A raised panel fills the back of a sideboard's display shelf, in a 22 mm thick oak frame with an opening 710 mm wide and 172 high. The frame's groove is 8 mm wide and 12 deep all round, and starts 8 mm from the frame's back. Mouldings on the frame reach 29 mm in over the panel, 5.8 mm behind the frame's face, and must not pinch it. The room's humidity runs from 35 to 65% in a year, when oak moves about 1.5% across the grain. The panel carries no load, but must neither split nor drift off centre. We make 60 sideboards a year.

What matters is movement. I lay the oak's grain along the length, so only the height changes: 191 mm × 1.5% is 2.9 mm in a year. Each long edge has 2.5 mm free in its groove, and each end 0.5.

The panel is glued up from boards and routed on both faces. A 7.8 mm tongue runs round it, and behind that the back thickens to 12 mm, stopping 3 mm inside the opening so that it never jams. The face lies 0.3 mm clear of the mouldings.

A 1 mm pilot at the middle of each end takes a brad from the frame's back. Fixed on its centre line only, the panel swells equally up and down and stays centred.

The raised field is 600 × 76 mm and stands 10 proud, with sloped sides. It leaves a flat margin of 26 mm at the ends and 19 above and below, inside the mouldings.

The model, in CadQuery:

```python
"""Upper panel."""

import cadquery as cq

FIT = 0.2
FLOAT = 2.5
SAWN = 0.5
GROOVE_D = 12
TENON_T = 8
BRAD_IN = 3.6  # a brad through the middle of each end keeps a floating panel centred
PILOT = {1.2: 1, 2.5: 1.8, 3: 2.1, 4: 2.8, 4.2: 3}  # pilot drills for brads and wood screws
DOOR_PANEL_T = 12
FRAME_W = 355
FRAME_H = 86
FIELD, FIELD_EDGE = (300, 38), [(0, 0), (0, 2), (22, 10)]
BOTH = (1, -1)


def moulded(half_x, half_y, edge):
    """A block with the edge mitred round its four sides."""

    def bar(plane, half, reach):
        right = [(half - inset, z) for inset, z in edge]
        left = [(-x, z) for x, z in reversed(right)]
        return cq.Workplane(plane).polyline(right + left).close().extrude(reach + 1, both=True)

    return bar("XZ", half_x, half_y).intersect(bar("YZ", half_y, half_x))


def floating(along, across):
    """The face is at z = 0; the back is rebated to leave a tongue all round."""
    x, y = along + GROOVE_D - SAWN, across + GROOVE_D - FLOAT
    back = cq.Workplane("XY").rect(2 * (along - 3), 2 * (across - 3)).extrude(-DOOR_PANEL_T)
    return (
        cq.Workplane("XY")
        .rect(2 * x, 2 * y)
        .extrude(FIT - TENON_T)
        .union(back)
        .pushPoints([(s * (along + BRAD_IN), 0) for s in BOTH])
        .hole(PILOT[1.2], TENON_T)
    )


result = floating(FRAME_W, FRAME_H).union(moulded(*FIELD, FIELD_EDGE))
```
